A gear motor has to stand between two breakers on a steel deck, shaft toward the operator. Design its frame. Positions are (right, up) from the shaft in mm; heights are over the deck.

- Breaker flanks: 27.5 left, 52.5 right.
- Motor: 60 square, 57 long, middle at (12.5, 0), four M4 threads on 48 square, 14 boss round the shaft. 2 mm spacers go on its face.
- Drive disc: starts at height 62.5.
- Deck: M4 threads at (-16.5, ±57) and (41.5, ±57).
- Three M4 posts: (-10, ±40), (45, -41).
- Three switches, each on two M2 screws 9.5 apart: side by side about (5.5, ±34.9), one above the other about (34.9, -6.3). Each must adjust 1.2 toward and away from the shaft.
- Lead grommets for 10 mm holes: (32.5, ±38).
- Capacitor beside the motor: 37 x 23 x 13, with an M4 ear at one end, its hole 23.5 from the middle of the body.

The hand tool puts up to 10.5 N m on the posts. The motor must be earthed through the frame. 20,000 a year.

The frame is a hat of 2 mm DC01, with the motor hanging under its top. Its height adds up from the deck: 1 mm of air, 57 mm of motor, 2 mm of spacer and 2 mm of sheet make 62 mm, half a millimetre below the disc.

It is 76 mm wide, which leaves 2 mm to each breaker. The walls are 94 mm apart inside, so 17 mm remains beside the motor for the 13 mm capacitor, bolted to the lower wall. Feet turn outward, where a screwdriver reaches them from the front.

The hand tool's torque loads each wall along its own plane with 10.5 N m / 96 mm = 109 N, which bends it very little.

Switch screws pass through slots 2.2 mm wide and 4.6 mm long, for the 1.2 mm of setting each way.

A progressive die makes the hat. The lead holes end 2.4 mm from the bends, and the post hole at (45, -41) 2.25 mm, so they are drilled after bending and stay round. Edges are tumbled for the leads' sake. Feet and motor seats are masked from the powder coat, to earth the motor.

The part in CadQuery (millimetres):

```python
"""Motor frame."""

import cadquery as cq

SHEET_T = 2
SHEET_BEND = 1.6
MOTOR_X = 12.5
MOTOR_PITCH = 48
FRAME_W, FRAME_H, FRAME_TOP, FRAME_FEET = 76, 98, 62, 125
FRAME_SCREWS = [(MOTOR_X + x, y) for x in (-29, 29) for y in (-57, 57)]
MOTOR_SCREWS = [(MOTOR_X + x * MOTOR_PITCH / 2, y * MOTOR_PITCH / 2) for x in (-1, 1) for y in (-1, 1)]
DRIVE_WIRE_WAYS, DRIVE_WIRE_HOLE = [(32.5, -38), (32.5, 38)], 10
CAPACITOR_EAR = 23.5
CAPACITOR_SEAT = (MOTOR_X - 8, SHEET_T - FRAME_H / 2, 18)  # inside the frame's lower wall
CAM_R = 18
POSTS = [(-10, 40), (-10, -40), (45, -41)]
SWITCH_R, SWITCH_ROLLER, SWITCH_PITCH = CAM_R + 16.9, 6.3, 9.5  # the drive disc's crank passes their screws' heads wherever they are set
SWITCH_SLOT = 2.2
SWITCH_SETTING = 1.2
END_SWITCH_X = SWITCH_ROLLER - 0.8  # the end switches stand 2 degrees beyond their positions
END_SWITCH_HOLES = [(END_SWITCH_X + x, y) for x in (-SWITCH_PITCH / 2, SWITCH_PITCH / 2) for y in (-SWITCH_R, SWITCH_R)]
OFF_SWITCH_HOLES = [(SWITCH_R, -SWITCH_ROLLER + y) for y in (-SWITCH_PITCH / 2, SWITCH_PITCH / 2)]


def bends(body, *places):
    """The edges along X that lie at the given (Y, Z) places, on both sides of the frame."""
    return body.edges("|X").filter(
        lambda e: any(abs(abs(e.Center().y) - y) < 0.01 and abs(e.Center().z - z) < 0.01 for y, z in places)
    )


# the folded sheet, drawn as (Y, Z)
outer, inner = FRAME_H / 2, FRAME_H / 2 - SHEET_T
frame = (
    cq.Workplane("YZ", origin=(MOTOR_X - FRAME_W / 2, 0, 0))
    .polyline([
        (-FRAME_FEET / 2, 0), (-inner, 0), (-inner, FRAME_TOP - SHEET_T),
        (inner, FRAME_TOP - SHEET_T), (inner, 0), (FRAME_FEET / 2, 0),
        (FRAME_FEET / 2, SHEET_T), (outer, SHEET_T), (outer, FRAME_TOP),
        (-outer, FRAME_TOP), (-outer, SHEET_T), (-FRAME_FEET / 2, SHEET_T),
    ])
    .close()
    .extrude(FRAME_W)
)
frame = bends(frame, (outer, SHEET_T), (inner, FRAME_TOP - SHEET_T)).fillet(SHEET_BEND)
frame = bends(frame, (inner, 0), (outer, FRAME_TOP)).fillet(SHEET_BEND + SHEET_T)

# screw holes in the feet
frame = frame.cut(cq.Workplane("XY").pushPoints(FRAME_SCREWS).circle(4.5 / 2).extrude(SHEET_T))

# holes in the top
top = cq.Workplane("XY", origin=(0, 0, FRAME_TOP))
for d, places in ((4.5, MOTOR_SCREWS), (14.2, [(0, 0)]), (4.3, POSTS), (DRIVE_WIRE_HOLE, DRIVE_WIRE_WAYS)):
    frame = frame.cut(top.pushPoints(places).circle(d / 2).extrude(-SHEET_T))

# slots that let the switches be set towards the cam
for angle, places in ((90, END_SWITCH_HOLES), (0, OFF_SWITCH_HOLES)):
    frame = frame.cut(
        top.pushPoints(places).slot2D(2 * SWITCH_SETTING + SWITCH_SLOT, SWITCH_SLOT, angle).extrude(-SHEET_T)
    )

# hole for the capacitor's ear
frame = frame.cut(
    cq.Workplane("XZ", origin=CAPACITOR_SEAT).center(-CAPACITOR_EAR, 0).circle(4.5 / 2).extrude(SHEET_T)
)

result = frame
```
